On both driven spindles of a tilting rotary table for mills, the worm wheel runs in oil while the brake disc behind it must stay dry, and this part carries the disc and joins it to the wheel. From the wheel's rear face, it slides over a 90 mm spindle seat with a 2 mm O-ring at 31 mm, and is clamped through the wheel by eight M8 screws on a 110 mm circle, each with a bonded sealing washer 13.4 mm wide and 1 mm thick under its head, and with two 12 mm dowels standing 12 mm out of the wheel on that circle, midway between screws; the disc with its shim bears at 50.84 mm and takes eight M8 screws, also midway, and a 130 mm shaft seal runs on the part between wheel and disc. The fixed brake plate round it leaves a 146 mm hole, cutting loads the disc with 600 N m, and 100 are needed a year.

The hub passes 600 N m from disc to wheel and gives the oil seal its running land. I turn it from 42CrMo4 tube, then nitride it against the lip's wear and grind the 130 mm land, the bore and both ends.

Its bore of 90.08 mm slides over the spindle's seat. The first 3 mm open by 1 mm all round, so that the edge does not cut the O-ring as it passes.

The long screws' heads lie in counterbores 14 mm wide and 11 mm deep, on the washers that stop oil from creeping along the screws to the disc, and the disc sits flat over them. These leave at least 2 mm of wall toward the land.

Eight M8 threads, 17 mm deep, hold the disc by friction. Each has to secure 600 / 0.055 / 8 = 1.4 kN. Two of them lie in line with the dowels' holes, which enter 15 mm from the other end; about 14 mm of solid steel remain between.

The model, in OpenSCAD:

```openscad
// Brake hub. Screwed and dowelled to the spindle through the wheel; it carries the disc, and the oil's seal runs on it.

$fn = 96;

SLIP = 0.03;
WIDE_SLIP = 0.08;  // clearance of the large pilots that an O-ring seals
BREAK = 0.5;
DRILL_POINT = 118;
DOWEL_D = 12;
REAR_BEARING = [90, 125, 23];
WHEEL_U = 91;
BRAKE_U = 160;
DISC_GAP = 0.3;
SHIM_T = 0.46;  // the disc's shim; its thickness is chosen at assembly, for the brake's gap
SHIM_U = BRAKE_U + DISC_GAP - SHIM_T;
WHEEL_CIRCLE = 110;
HUB_SEAL = [130, 160, 12];
HUB_BORE = REAR_BEARING[0] + WIDE_SLIP;
HUB_SUNK = 11;
WHEEL_FACE = 36;
HUB_FROM = WHEEL_U + WHEEL_FACE / 2;
DOWEL_OUT = 12;  // the screws hold 900 N m by friction; two dowels, pressed into the wheel, take what is beyond
DOWEL_SLIP_D = DOWEL_D + SLIP;
HUB_LENGTH = SHIM_U - HUB_FROM;

// M8 screws
SCREW_D = 8;
PITCH = 1.25;
CLEAR = 9;
CAP_HEAD_D = 13;

eps = 0.01;

bore = HUB_BORE / 2;
land = HUB_SEAL[0] / 2;

module on_circle(d, count, start = 0) {
    for (k = [0 : count - 1])
        rotate([0, 0, start + 360 * k / count])
            translate([d / 2, 0, 0])
                children();
}

// A blind thread, down from z = 0; the core hole goes two pitches further and ends in the drill's point.
module tap(size, depth, pitch) {
    core = round((size - pitch) * 10) / 10 / 2;
    floor_z = -depth - 2 * pitch;
    rotate_extrude()
        polygon([
            [0, eps],
            [size / 2, eps],
            [size / 2, -depth],
            [core, -depth - pitch / 2],
            [core, floor_z],
            [0, floor_z - core / tan(DRILL_POINT / 2)]
        ]);
}

// A through hole with a sunk head, down from z = 0.
module counterbore(depth, sunk) {
    translate([0, 0, -depth - eps])
        cylinder(d = CLEAR, h = depth + 2 * eps);
    translate([0, 0, -sunk])
        cylinder(d = CAP_HEAD_D + 1, h = sunk + eps);
}

module ring() {
    rotate_extrude($fn = 288)
        polygon([
            [bore, 3],
            [bore + 1, 0],
            [land - BREAK, 0],
            [land, BREAK],
            [land, HUB_LENGTH - 3],
            [land - 1, HUB_LENGTH],
            [bore + BREAK, HUB_LENGTH],
            [bore, HUB_LENGTH - BREAK]
        ]);
}

module hub() {
    difference() {
        ring();

        // wheel screws
        translate([0, 0, HUB_LENGTH])
            on_circle(WHEEL_CIRCLE, 8)
                counterbore(HUB_LENGTH, HUB_SUNK);

        // disc screws
        translate([0, 0, HUB_LENGTH])
            on_circle(WHEEL_CIRCLE, 8, 22.5)
                tap(SCREW_D, 17, PITCH);

        // wheel dowels
        on_circle(WHEEL_CIRCLE, 2, 22.5)
            translate([0, 0, -eps])
                cylinder(d = DOWEL_SLIP_D, h = DOWEL_OUT + 3 + eps);
    }
}

hub();
```
